- Gives two centring springs their hold on a bracket that swings 35° each way about an upright axis, under a floor-cleaning machine.
- Datum: the swing axis and the machine's middle line.
- The bracket has two upright stainless cheeks, 4 mm thick, outer faces 76 apart. Their level top edges run from 27 to 79 mm behind the axis and are free.
- At each end of the swing a fixed rubber stop, 20 mm across, meets the outer face of one cheek 55 behind the axis. It stands from 10 below the cheek's edge to 18 above it.
- The lead of the lift's actuator rises between the cheeks, on the middle line and about 80 behind the axis.
- Springs: wire 2.5 mm, one to each side. The outer hooks are fixed 78 behind the axis and 186 out. The inner hooks must lie 78 behind and 47 out, 1 to 2 mm above the cheeks' edges.
- Each spring pulls with up to 190 N at a swing stop.
- Spray of dirty water; 400 pieces a year.

The hooks have to sit 9 mm outside the cheeks, just above their edges. A flat piece laid across both cheeks does that without a bend, so this is one blank of 3 mm stainless, cut by laser and welded down. Its mid-plane lies 1.5 mm above the edges, in line with the springs.

A band 20 mm wide joins the cheeks. From it an ear runs back along each cheek and out to 54 mm. Outside the cheek the ear begins 69 behind the axis, 4 mm clear of the rubber stop. Ahead of that the bar ends flush with the cheeks, and it is welded along their inner sides, so that no bead meets the stop. The 5 mm hole stands at 78 and 46, so that the 2.5 mm wire, pulled against its outer side, comes to rest at 47. At least 5.5 mm of metal is left round it.

The load is small for the section. Across the hole the ear keeps 12 × 3 mm, so 190 N makes 5 MPa. The middle is left open to the rear for the actuator's lead, and the corners are rounded. I use the same stainless as the bracket, since the weld sits in the spray.

The part in FreeCAD (millimetres):

```python
"""Spring bar. It lies on the swing bracket's cheeks, with an ear for each centring spring."""

import math
import FreeCAD as App
import Part
from FreeCAD import Vector

SHEET = 3
CHEEK = 38
SPRING_HOLE = (78, 46, 5)


def round_off(before, corner, after, radius):
    """Start, middle and end of the arc that rounds a corner."""
    if not radius:
        return [corner]
    a, b = (before - corner).normalize(), (after - corner).normalize()
    half = math.acos(a.dot(b)) / 2
    return [corner + a * (radius / math.tan(half)), corner + (a + b).normalize() * (radius / math.sin(half) - radius), corner + b * (radius / math.tan(half))]


def outline(corners):
    """A closed outline through corners (x, y) or (x, y, radius)."""
    points = [Vector(c[0], c[1], 0) for c in corners]
    arcs = [round_off(points[k - 1], points[k], points[(k + 1) % len(points)], sum(c[2:])) for k, c in enumerate(corners)]
    edges = []
    for before, arc in zip(arcs[-1:] + arcs, arcs):
        if (arc[0] - before[-1]).Length > 1e-6:
            edges.append(Part.LineSegment(before[-1], arc[0]).toShape())
        if len(arc) > 1:
            edges.append(Part.Arc(*arc).toShape())
    return Part.Face(Part.Wire(edges))


x, y, d = SPRING_HOLE
right = [(x - 34, CHEEK), (x - 9, CHEEK, 2), (x - 9, y + 8, 6), (x + 8, y + 8, 6), (x + 8, CHEEK - 12, 4), (x - 14, CHEEK - 12, 8)]
bar = outline(right + [(a, -b, *r) for a, b, *r in right[::-1]]).extrude(Vector(0, 0, SHEET))
bar.translate(Vector(0, 0, -SHEET / 2))
for hole_y in (-y, y):
    bar = bar.cut(Part.makeCylinder(d / 2, SHEET + 2, Vector(x, hole_y, -SHEET / 2 - 1)))

result = bar
Part.show(result)
```
